Two of these hold a foam float down on the silicone trunk of a tank-walking robot; that makes 40 a year.

Take the float's top face as datum. The foam is 5 mm thick and soft, with a 0.6 mm hole. Below it the hole goes on in the silicone at the same diameter. A printed part lies across the hole 8.4 mm below the datum and must not be touched. The pin is pushed in from above by hand and must stay in when wet, because the float lifts on it with about 0.7 mN all the time and the trunk is handled during service.

It lives in culture medium at 37 °C. Bare copper alloys harm the cells there.

Soft foam could slip up off a plain wire when the trunk is handled, so the pin has a head, 2 mm across and 0.3 mm thick, that holds the float down. The shank is 0.8 mm in the 0.6 mm holes, so foam and silicone both grip it.

Grip alone is doubtful once the silicone is wet. A neck 0.65 mm across and 0.5 mm long, starting 0.5 mm from the tip, lets the silicone close in behind the end and keep it. The shank is 6.7 mm long: 5 through the float and 1.7 into the trunk, which takes in the whole neck and stops 1.7 mm short of the printed part. A 0.1 mm chamfer starts the tip in its hole.

Forty a year suit a small lathe and a collet. The stock is lead-free brass rod, and gold plating keeps the copper from the cells.

The part in build123d (millimetres):

```python
"""Float pin. Origin: under the head."""

from build123d import *

MOUTH = 0.1  # chamfer round the tip and the top of the head
FLOAT_T = 5  # stock board; its top stands above the liquid
PIN_D = 0.8
PIN_L = FLOAT_T + 1.7
PIN_HEAD_D = 2
PIN_HEAD_H = 0.3
NECK_D = 0.65  # the silicone closes into it and keeps the wet pin
NECK_W = 0.5
NECK_FROM_TIP = 0.5

with BuildPart() as pin:
    with BuildSketch(Plane.XZ):
        Rectangle(PIN_HEAD_D / 2, PIN_HEAD_H, align=Align.MIN)
        Rectangle(PIN_D / 2, PIN_L, align=(Align.MIN, Align.MAX))
        with Locations((NECK_D / 2, NECK_FROM_TIP - PIN_L)):
            Rectangle(PIN_D, NECK_W, align=Align.MIN, mode=Mode.SUBTRACT)
    revolve(axis=Axis.Z)
    rims = pin.edges().filter_by(GeomType.CIRCLE).sort_by(Axis.Z)
    chamfer([rims[0], rims[-1]], MOUTH)

result = pin.part
```
